On a wood spindle moulder, each door's interlock switch is set to its tongue after the door is hung, by up to 5 mm each way in height and 2 mm in depth. This part lies behind the switch's 4 mm thick bracket and takes the two M4 x 40 screws, which stand 20 mm apart in depth and pass first through the 31 mm thick switch, then through two bracket windows, each 14 mm high and 8 mm deep. Only a screwdriver on the switch's side is to be needed for tightening, in fine wood dust, and 2,400 pieces are needed a year.

The screws must move with the switch and still tighten from one side. Two loose nuts would turn, so both M4 threads are in one plate, 20 mm apart, and each screw keeps the other from turning it.

The windows span 28 mm over their outer edges. A length of 34 mm laps them by 3 mm at each end, and by 1 mm when the switch is set fully to one side in depth. The 22 mm width exceeds the 14 mm windows, so the plate can't be drawn through, and it also bears on the 12 mm of bracket between them.

The screws reach 40 - 31 - 4 = 5 mm behind the bracket. A 4 mm plate therefore uses its whole thread, with 1 mm of screw to spare.

The flat outline suits laser cutting from mild steel S235, followed by tapping. Zinc plating protects it in the cabinet.

The model, in FreeCAD:

```python
"""Nut plate."""

import FreeCAD as App
import Part
from FreeCAD import Vector

INTERLOCK_HOLES = (-10, 10)
NUT_PLATE = (34, 22, 4)

length, w, t = NUT_PLATE
plate = Part.makeBox(length, w, t, Vector(-length / 2, -w / 2, 0))
upright = [e for e in plate.Edges if e.BoundBox.ZLength > t / 2]
plate = plate.makeFillet(3, upright)
for x in INTERLOCK_HOLES:
    plate = plate.cut(Part.makeCylinder(4 / 2, t + 2, Vector(x, 0, -1)))  # M4

result = plate
Part.show(result)
```
